A hydraulic cylinder balances the weight of a robot's arm by pulling. The oil is on the rod side only; the other side is vented. We need the part that takes the pressure inside the barrel.

The barrel is a honed steel tube of 63.1 mm bore. The rod is 40 mm thick and ends in a centring nose, 36 mm across and 5 mm long, with an M20 stud in its middle. In the shortest position, 35 mm remain between the rod's shoulder and the barrel's end cap.

Normal pressure reaches 210 bar, and a burst disc opens at 300 bar, which makes 56 kN on the ring area. Speed is up to 0.4 m/s, and the cylinder swings as it works, so expect some side load. No oil may creep past, not even along the stud. The joint gets 350 N m and must never open. 3,000 a year.

The oil also gets into the recess, as far as the O-ring's 26 mm inner wall. At 300 bar it therefore tries to pull this part off the rod with 78 kN, more than the 56 kN on the ring area. The M20 thread runs through 28 mm of it, and tightening to 350 N m gives about 100 kN, so the joint stays shut with about 22 kN to spare. Four 8 mm holes in the free face take a pin spanner. They are 10 mm deep and end in solid metal.

At 32 mm length it stays 2 mm off the end cap. The body is 62.6 mm across, 0.25 mm clear of the barrel on each side. Two grooves near its ends take guide rings, spaced wide against side load, and a 9 mm groove between them takes the pressure seal. A 36 mm recess, 4 mm deep, centres it on the rod's nose and seats on the nose's end, 1 mm short of the shoulder, and an O-ring groove in the recess floor closes the path along the stud.

Ductile iron is strong enough, turns cleanly, and does not seize on the steel barrel if a guide ring wears out. All fits and grooves are turned about one axis.

The model, in CadQuery:

```python
"""Piston."""

import cadquery as cq

LEAD = 0.5
BORE_R = 31.55
PISTON_L = 32
STUD_THREAD = 20
STUD_RING = 26
RING_GROOVE = (3.3, 1.9)
ROD_PILOT = (18, 4)
GUIDE_T, GUIDE_GAP, PISTON_GUIDES, PISTON_GROOVE, PISTON_GROOVE_R = 1.5, 0.25, ((3, 8.6), (23.4, 29)), (11.5, 20.5), 25.5  # guide rings keep metal off metal
SPANNER_HOLES = (18, 8, 10)


def ring(inner, outer, start, end):
    return cq.Workplane("XY", origin=(0, 0, start)).circle(outer).circle(inner).extrude(end - start)


def drill(d, depth):
    """A drilled hole with its drill point, upwards from the origin."""
    r = d / 2
    return (
        cq.Workplane("XZ")
        .polyline([(0, 0), (r, 0), (r, depth), (0, depth + 0.6 * r)])
        .close()
        .revolve(360, (0, 0), (0, 1))
    )


PISTON_FLOOR = PISTON_L - ROD_PILOT[1]
PISTON_GROOVES = [(PISTON_GROOVE_R, *PISTON_GROOVE), *((BORE_R - GUIDE_T, *span) for span in PISTON_GUIDES)]
STUD_GROOVE = (STUD_RING / 2, STUD_RING / 2 + RING_GROOVE[0])

piston = (
    cq.Workplane("XY")
    .circle(BORE_R - GUIDE_GAP)
    .extrude(PISTON_L)
    .edges("%CIRCLE")
    .chamfer(1)
    .faces(">Z")
    .workplane()
    .cboreHole(STUD_THREAD, 2 * ROD_PILOT[0], ROD_PILOT[1])
    .faces(">Z")
    .edges(cq.selectors.RadiusNthSelector(0))
    .chamfer(LEAD)
)
for r, start, end in PISTON_GROOVES:
    piston = piston.cut(ring(r, BORE_R, start, end))
piston = piston.cut(ring(*STUD_GROOVE, PISTON_FLOOR - RING_GROOVE[1], PISTON_FLOOR))

spanner_hole = drill(*SPANNER_HOLES[1:]).val()
piston = piston.cut(
    cq.Workplane("XY")
    .polarArray(SPANNER_HOLES[0], 45, 360, 4)
    .eachpoint(lambda loc: spanner_hole.moved(loc))
)

result = piston
```
